- Spins three loose blades under a robotic mower, 2,200 rpm in either direction.
- Datum: hub's lower face on the axis; z up, mm.
- Hub: 38 flange, spigot 14 across and 2.5 long below it, three M4 threads on radius 14. A screw and washer close the spigot's end and reach down to z −5.7.
- Blades pivot on radius 82.6, 120 degrees apart, on M4 shoulder screws with 8 below their shoulders, which seat at z −9. Each blade is 18 wide, reaches 27 past its pivot and 8 behind it, and must be able to fold right under the disc.
- Each blade pulls outward with 12.5 N, and stones strike it.
- A fixed shield above has its underside at z 7 and a ring, radius 34 to 36, down to z 2. Long grass must not wind onto the shaft.
- Wet clippings; 20,000 a year.

Stones and a spinning rim call for something tough, light and stiff, so I mould it in PA6-GF30, 3 mm thick. It is dished by 6 mm, which stiffens it and keeps the hub's screw heads above the blades.

The rim's radius is 96 mm. A folded blade's tail corners reach √(90.6² + 9²) = 91 mm, so the blade disappears under it.

A thread in plastic would not last through many blade changes. Each pivot has a 13 mm boss round a brass hexagon insert, 7 mm across flats and 8 mm long, with a groove against pulling out. The screw's shoulder seats on the brass.

A ring of 38 mm inner radius stands outside the shield's ring and overlaps it by 3 mm as a labyrinth against winding grass. Six radial vanes stand on the rim, the same for both directions. A 14.2 mm hole centres the disc on the spigot.

CAD program (CadQuery, mm):

```python
"""Cutting disc. The hub's lower face, z = 0 in the brief, is at z = 50 here."""

import math
import cadquery as cq

DRAFT = 0.6  # usual draft of moulded faces, degrees
CUT_R = 110
CLEAR = 4.5
BLADE_SIZE = (35, 18, 0.6)
BLADE_TAIL = 8
PIVOT_R = math.sqrt(CUT_R**2 - (BLADE_SIZE[1] / 2) ** 2) - BLADE_SIZE[0] + BLADE_TAIL
BLADE_ANGLES, DISC_R, DISC_T, DISC_RIM_Z, DISC_TOP_Z = (90, 210, 330), 96, 3, 41, 50
INSERT_AF, INSERT_LENGTH, INSERT_NECK = 7, 8, (5.6, 2)  # hexagon inserts for the blades' screws; their groove, across and long
HUB_SCREW_R = 14
HUB_SPIGOT = (14, 2.5)


def turned(profile):
    """A body of revolution about z from (radius, z) corners."""
    return cq.Workplane("XZ").polyline(profile).close().revolve(360, (0, 0, 0), (0, 1, 0))


def level(z):
    return cq.Workplane("XY", origin=(0, 0, z))


def insert_body():
    """A blade's insert without its thread: the hexagon keeps it from turning, the groove from pulling out."""
    start = (INSERT_LENGTH - INSERT_NECK[1]) / 2
    groove = level(start).circle(INSERT_AF).circle(INSERT_NECK[0] / 2).extrude(INSERT_NECK[1])
    across_corners = INSERT_AF / math.cos(math.radians(30))
    return level(0).polygon(6, across_corners).extrude(INSERT_LENGTH).cut(groove)


rim, crown_z = DISC_RIM_Z + DISC_T, DISC_TOP_Z - DISC_T
spigot_r, lead = (HUB_SPIGOT[0] + 0.2) / 2, 0.4

disc = turned([
    (spigot_r, crown_z), (spigot_r, DISC_TOP_Z - lead), (spigot_r + lead, DISC_TOP_Z),
    (46, DISC_TOP_Z), (70, rim), (DISC_R - 0.1, rim), (DISC_R, DISC_RIM_Z), (69.6, DISC_RIM_Z), (45.6, crown_z),
])

labyrinth = turned([(38, DISC_TOP_Z), (40, DISC_TOP_Z), (39.9, DISC_TOP_Z + 5), (38.1, DISC_TOP_Z + 5)])

bosses = (
    level(rim)
    .polarArray(PIVOT_R, BLADE_ANGLES[0], 360, len(BLADE_ANGLES))
    .circle(13 / 2)
    .extrude(INSERT_LENGTH - DISC_T, taper=DRAFT)
)

# vanes draw the grass up
vane_start, vane_end = 71, DISC_R - 3
vanes = (
    level(rim)
    .polarArray((vane_start + vane_end) / 2, 0, 360, 6)
    .rect(vane_end - vane_start, 2.2)
    .extrude(8, taper=DRAFT)
)

hub_screws = level(crown_z).polarArray(HUB_SCREW_R, 60, 360, 3).circle(CLEAR / 2).extrude(DISC_T)

disc = disc.union(labyrinth).union(bosses).union(vanes).cut(hub_screws)

blade_insert = insert_body().translate((PIVOT_R, 0, DISC_RIM_Z))
for angle in BLADE_ANGLES:
    disc = disc.cut(blade_insert.rotate((0, 0, 0), (0, 0, 1), angle))

result = disc
```
